- Removable cover in the back of a robot's skirt. Behind it are the main fuse and the main board.
- Datum: floor and the robot's centre plane.
- The skirt's opening is a tapering shape, 252 mm wide at its foot (474 mm high) and 138 mm at its top (939 mm), corner radii 26 and 56 mm.
- The cover continues the skirt's painted surface, which at the centre plane lies 194 mm behind the axis at 560 mm high, 159 at 700, 135 at 795 and 78 at 935.
- A ledge runs round inside the opening, 4.45 mm below the outer surface. It has four M4 threads, square to the outer surface; their axes pass through that surface at (±64, 878) and (±85, 488).
- Staff open it with a screwdriver. It gets wiped, and pushed by hands.
- 200 a year.

Guests see this surface, so it has to run on from the skirt without a step. I form it from ABS sheet on a mould with the skirt's own curve. Starting at 6 mm, the sheet draws down to about 4.25 mm. On a ledge 4.45 mm deep that sits practically flush.

The edge is routed 1 mm inside the opening all round, enough for paint on both edges and for the small differences between formed shells. The double curve stiffens the panel, so it needs no ribs, and the ledge supports its rim against a push.

Four plain 4.5 mm holes match the ledge's threads, for M4 button-head screws. They are drilled square to the curved surface, so each head beds evenly and doesn't crack the paint. I add no hinge or latch: the hatch is opened for service, not every day.

The model, in build123d:

```python
"""Hatch."""

import functools
import math
from bisect import bisect
from itertools import accumulate
from build123d import *

SKIRT_WALL = 4.25
DRAFT = 2.5  # of formed halves, at their seam
HEM_Z = 25
WAIST_Z = 972
SKIRT = [(-10, 245, 247, 247), (HEM_Z, 248, 250, 250), (80, 252, 254, 254), (145, 252, 254, 254), (250, 245, 248, 248), (400, 223, 227, 227), (560, 189, 194, 194),
         (700, 154, 159, 159), (795, 129, 133, 135), (865, 111, 113, 114), (900, 102, 102, 96), (935, 96, 92, 78), (WAIST_Z, 93, 85, 69), (1005, 92, 82, 66)]
HATCH = (125, 68, 475, 938, 25, 55)
HATCH_SCREWS = [(s * x, z) for x, z in ((64, 878), (85, 488)) for s in (1, -1)]


def even(rows, count, sizes=4):
    """Rows at even steps, on curves that pass through the given ones and never overshoot them."""
    steps = [math.dist(a[:sizes], b[:sizes]) for a, b in zip(rows, rows[1:])]
    rates = [[(v - u) / h for u, v in zip(a, b)] for a, b, h in zip(rows, rows[1:], steps)]
    slopes = [rates[0], *([2 * p * q / (p + q) if p * q > 0 else 0 for p, q in zip(a, b)] for a, b in zip(rates, rates[1:])), rates[-1]]
    out = []
    for i in range(count):
        s, k = i * sum(steps) / (count - 1), 0
        while k < len(steps) - 1 and s > steps[k]:
            s, k = s - steps[k], k + 1
        t, h = s / steps[k], steps[k]
        out.append([(1 + 2 * t) * (1 - t) ** 2 * a + t * (1 - t) ** 2 * h * p + t * t * (3 - 2 * t) * b + t * t * (t - 1) * h * q
                    for a, b, p, q in zip(rows[k], rows[k + 1], slopes[k], slopes[k + 1])])
    return out


def spaced(fine, count):
    """count + 1 points at even steps along a fine line of points."""
    run = [0, *accumulate(math.dist(a, b) for a, b in zip(fine, fine[1:]))]
    spots = [(min(bisect(run, s := run[-1] * k / count), len(run) - 1) - 1, s) for k in range(count + 1)]
    return [[a + (b - a) * (s - run[i]) / (run[i + 1] - run[i]) for a, b in zip(fine[i], fine[i + 1])] for i, s in spots]


def arch(a, b, rise, full=2, count=14):
    """Half a section, from a over rise to b, leaning in by the draft."""
    half, high, fine = (b - a).length / 2, rise.length, []
    for k in range(361):
        c, s = math.cos(k * math.pi / 360), math.sin(k * math.pi / 360)
        r = (abs(c) ** full + abs(s) ** full) ** (-1 / full)
        fine.append((-r * c * (half - math.tan(math.radians(DRAFT)) * high * r * s), high * r * s))
    return [(a + b) / 2 + (b - a) * (u / half / 2) + rise * (v / high) for u, v in spaced(fine, count)]


def inward(grid, wall, closed):
    """The sections moved into the body by a wall; the end sections stay flat."""
    if not wall:
        return grid
    last, n, out = len(grid) - 1, len(grid[0]), []
    for i, row in enumerate(grid):
        middle, moved = sum(row, Vector()) / n, []
        for j, p in enumerate(row):
            across = row[(j + 1) % n] - row[j - 1] if closed else row[min(j + 1, n - 1)] - row[max(j - 1, 0)]
            normal = across.cross(grid[min(i + 1, last)][j] - grid[max(i - 1, 0)][j]).normalized()
            moved.append(p + normal * math.copysign(1, normal.dot(middle - p)) * wall)
        if i in (0, last):
            axis = (row[n // 3] - row[0]).cross(row[2 * n // 3] - row[0]).normalized()
            level = sum(p.dot(axis) for p in moved) / n
            moved = [p + axis * (level - p.dot(axis)) for p in moved]
        out.append(moved)
    return out


def half_body(grid, up, wall=0, foot=0):
    """A smooth solid through arches that stand on a plane through the origin; foot carries its sides on below that plane."""
    wires = []
    for row in inward(grid, wall, False):
        rise = (row[len(row) // 2] - (row[0] + row[-1]) / 2).normalized()
        a, b = (p - rise * (p.dot(up) / rise.dot(up)) for p in (row[0], row[-1]))
        lean = (b - a).normalized() * math.tan(math.radians(DRAFT))
        step = (row[2] - row[1]).length
        curve = Edge.make_spline([a, *row[1:-1], b], [(lean + rise) * step, (lean - rise) * step], parameters=list(range(len(row))), scale=False)
        corners = [b, b + (lean - rise) * foot, a - (lean + rise) * foot, a] if foot else [b, a]
        wires.append(Wire([curve, *(Edge.make_line(p, q) for p, q in zip(corners, corners[1:]))]))
    return Solid.make_loft(wires)


@functools.cache
def skirt_skin(side, wall=0, foot=0):
    """The front (-1) or rear (1) half of the skirt, or the room inside a wall."""
    grid = [arch(Vector(-half, 0, z), Vector(half, 0, z), Vector(0, rear if side > 0 else -front, 0)) for z, half, front, rear in even(SKIRT, 40)]
    return half_body(grid, Vector(0, side, 0), wall, foot)


def seat(skin, start, way):
    """The plane that touches a skin where a ray from outside meets it; z points out, x lies level."""
    point, normal = min(skin.find_intersection_points(Axis(start, way)), key=lambda hit: (hit[0] - Vector(start)).length)
    normal *= -math.copysign(1, normal.dot(Vector(way)))
    return Plane(point, x_dir=Vector(0, 0, 1).cross(normal), z_dir=normal)


@functools.cache
def on_skirt(side, x, z):
    return seat(skirt_skin(side), (x, side * 400, z), (0, -side, 0))


def hatch_screws():
    return [on_skirt(1, x, z).location for x, z in HATCH_SCREWS]


def rounded(corners):
    """A flat outline through corners (x, y, radius)."""
    with BuildSketch(mode=Mode.PRIVATE) as outline:
        with BuildLine():
            Polyline(*[c[:2] for c in corners], close=True)
        make_face()
        for x, y, r in corners:
            if r:
                fillet(outline.vertices().sort_by_distance((x, y, 0))[0], r)
    face = outline.face()
    return face if face.normal_at().Z > 0 else -face


def both_halves(corners):
    """The corners of a left half, followed by their mirror images."""
    return [*corners, *[(-x, y, r) for x, y, r in corners[::-1] if x]]


def hatch_outline(grow=0):
    foot, top, z0, z1, r0, r1 = HATCH
    return rounded(both_halves([(foot + grow, z0 - grow, r0 + grow), (top + grow, z1 + grow, r1 + grow)]))


def prism(outline, start, end, plane=Plane.XZ):
    """An outline drawn on a plane, from start to end along its normal (on XZ: toward the front)."""
    return Solid.extrude(plane.offset(start) * outline, plane.z_dir * (end - start))


def bores(places, d, depth=12, above=6):
    return [place * Solid.make_cylinder(d / 2, depth + above, Plane.XY.offset(-depth)) for place in places]


with BuildPart() as hatch:
    add(skirt_skin(1))
    add(skirt_skin(1, SKIRT_WALL, 1), mode=Mode.SUBTRACT)
    add(prism(hatch_outline(), -300, -20), mode=Mode.INTERSECT)
    add(bores(hatch_screws(), 4.5), mode=Mode.SUBTRACT)

result = hatch.part
```
